Between a cabinet door and its turning handle sits a rose. It guides the handle and gives the handle's lock something to bolt into. Take the spindle's axis and the door's outer face as datum.

The handle head is 36 x 50 and turns on a plane 9 in front of the door. A round boss on it, 15 mm thick, reaches back to 0.5 from the door. The lock's 5 mm bolt is 15 above the axis: locked, its tip is 4.5 from the door; unlocked, 9.5. The door is 2 mm thick and has two 3.4 mm holes, 9 either side of the axis and 20 below it. The door's flat ends 23 to the left of the axis.

Someone may pull the locked handle with 100 N, 94 from the axis. No fixing should be reachable from outside. Indoors, up to 40 °C. 100 a year.

At 100 a year a mould wouldn't pay, so the rose is laser sintered in PA12 and dyed black. It is a plain block, 36 x 50 to match the head and 9 thick to fill the gap to it.

The 15.3 mm bore is the handle's bearing, with 0.3 mm of play round the boss. Above it a 5.4 mm hole takes the lock bolt, which stands 4.5 mm deep in it. Pulling the locked handle gives 100 N x 94 mm = 9.4 N m, or 627 N at the bolt, 15 mm out. On 5 x 4.5 mm that is 28 MPa; sintered PA12 stands about 45.

Two 2.9 x 9.5 tapping screws come through the door from inside, so the rose can't be unscrewed from outside. They reach 7.5 mm into 2.3 mm pilots, which are 8.2 deep and leave the front closed. The same pull, 74 mm below the screws, loads each with 100 N x 74 mm / 18 mm = 411 N, or 19 MPa on the plastic.

The part in build123d (millimetres):

```python
"""Handle rose."""

from build123d import *

THROUGH = (-2000, 2000)
LEFT, RIGHT, FRONT, BACK, DOWN, UP = (Vector(v) for v in ((-1, 0, 0), (1, 0, 0), (0, -1, 0), (0, 1, 0), (0, 0, -1), (0, 0, 1)))
PLASTIC_PILOT = 2.3
HEAD_W = 36
HEAD_H = 50
ROSE_T = 9
ROSE_SCREWS = [(-9, -20), (9, -20)]
SPINDLE_BOSS = 15
LOCK_Y = 15
LOCK_BOLT_HOLE = 5.4
CUT = Mode.SUBTRACT


def pad(sketch, span, plane=Plane.XY, mode=Mode.ADD, taper=0):
    """Extrudes a sketch, laid on the plane, from the first height above it to the second."""
    body = extrude(sketch, abs(span[1] - span[0]), dir=UP, taper=taper, mode=Mode.PRIVATE)
    add(plane.offset(span[0]) * (body if span[1] > span[0] else body.mirror()), mode=mode)


def circles(points, d):
    with BuildSketch() as s, Locations(*points):
        Circle(d / 2)
    return s.sketch


def rectangles(points, size, radius=0):
    with BuildSketch() as s, Locations(*points):
        RectangleRounded(*size[:2], radius) if radius else Rectangle(*size[:2])
    return s.sketch


def holes(points, d, plane=Plane.XY, span=THROUGH):
    pad(circles(points, d), span, plane, CUT)


ORIGIN = [(0, 0)]

with BuildPart() as p:
    pad(rectangles(ORIGIN, (HEAD_W, HEAD_H), 3), (0, ROSE_T))
    holes(ORIGIN, SPINDLE_BOSS + 0.3)
    holes([(0, LOCK_Y)], LOCK_BOLT_HOLE)
    holes(ROSE_SCREWS, PLASTIC_PILOT, span=(0, ROSE_T - 0.8))

result = p.part
```
